Two opposed tapered bearings carry a spindle, and their end play has to come out at 0.02 to 0.05 mm on every unit. This ring sets it.

It sits on the spindle's 25 mm journal (25.02 mm actual), between a step up to 35 mm and the inner ring of the smaller bearing. The gap there is nominally 4 mm, but lengths of spindle, housing and bearings scatter by tenths. The root of the step has a 2 mm fillet. Around the ring is a 44 mm bore that does not turn with it.

An M8 screw in the spindle's end clamps the stack with about 15 kN. The spindle turns at 1,300 rpm in grease. Needed: 25 a year.

The scatter is larger than the play allowed, so no fixed thickness would do. The ring is turned 6.8 mm thick, for a gap widened to 6 mm as told below, and its plain face, toward the bearing, lapped at assembly until the play is right. The width tolerances of the bearings alone can open the gap by about 0.5 mm, hence the 0.8 mm to lap. The chamfered face is left alone: lapping it would shrink the chamfer and set the ring on the spindle's fillet. Thinning it moves the bearing's inner ring inward and takes play out, so fitting starts loose and ends correct.

C45 steel laps evenly and carries the clamp force. The bore is 25.1 mm, 0.08 mm over the journal, so the ring slides on and off for each trial. One end of the bore has a 2 mm chamfer that clears the spindle's fillet; without it the ring would ride on the fillet and stand crooked.

Against the step the outside is 34 mm, just inside the step's 35 mm and 5 mm clear of the bore around it. On the chamfered side a band from 29.1 to 34 mm bears on the step: 15,000 N over 243 mm² is 62 MPa, well within the steel.

Toward the bearing the ring is turned down to 30 mm. On this side a 33205 takes a shoulder of about 30 mm at most; at 34 mm the ring would reach 2 mm into the room of the cage, which turns more slowly and could rub on it. That room is about 4 mm deep, as much as the gap in the brief, and a ring of 30 mm throughout would keep only 0.45 mm of face beside its chamfer. So the spindle's designer is asked to move the step 2 mm away from the bearing, which widens the gap from 4 to 6 mm, and the ring is drawn for that spindle: once lapped it has 4 mm of 30 mm outside at the bearing's end, and a 2 mm thick rim of 34 mm against the step. The bearing's end bears from about 27 to 30 mm: 15,000 N over 134 mm² is 112 MPa, still well within the steel. Until the step has moved on the spindle's drawing, neither part should be made: lapped down to a gap of 4 mm, the ring would keep only 2 mm of its narrow end, and its rim would reach into the cage's room. The model shows the ring as turned, with the 0.8 mm for lapping still on it.

The model, in CadQuery:

```python
"""Spindle spacer. Lapped at assembly, until the two bearings have 0.02 to 0.05 of end play."""

import cadquery as cq

BEARING_FIT = 0.005  # on the radius of a ball bearing's seats (k5, M6)
BEARINGS = {"6802": (15, 24, 5), "6805": (25, 37, 7), "6901": (12, 24, 6), "30/8": (8, 22, 11), "32307B": (35, 80, 32.75), "33205": (25, 52, 22)}
LOWER_BEARING = "33205"
SPINDLE_FILLET = 2
SPINDLE_SPACER_T = 6  # lapped, at the nominal gap
SPACER_RIM_T = 2  # against the spindle's step
SPACER_NOSE_R = 15  # clear of the lower bearing's cage
LAPPING_STOCK = 0.8  # on the face toward the bearing, below z = 0

LOWER_JOURNAL_R = BEARINGS[LOWER_BEARING][0] / 2 + 2 * BEARING_FIT  # n5

hole, rim = LOWER_JOURNAL_R + 0.04, SPINDLE_SPACER_T - SPACER_RIM_T
spacer = (
    cq.Workplane("XZ")
    .polyline([
        (hole, -LAPPING_STOCK),
        (SPACER_NOSE_R, -LAPPING_STOCK),
        (SPACER_NOSE_R, rim),
        (17, rim),
        (17, SPINDLE_SPACER_T),
        (hole + SPINDLE_FILLET, SPINDLE_SPACER_T),
        (hole, SPINDLE_SPACER_T - SPINDLE_FILLET),
    ])
    .close()
    .revolve(360, (0, 0, 0), (0, 1, 0))
)

result = spacer
```
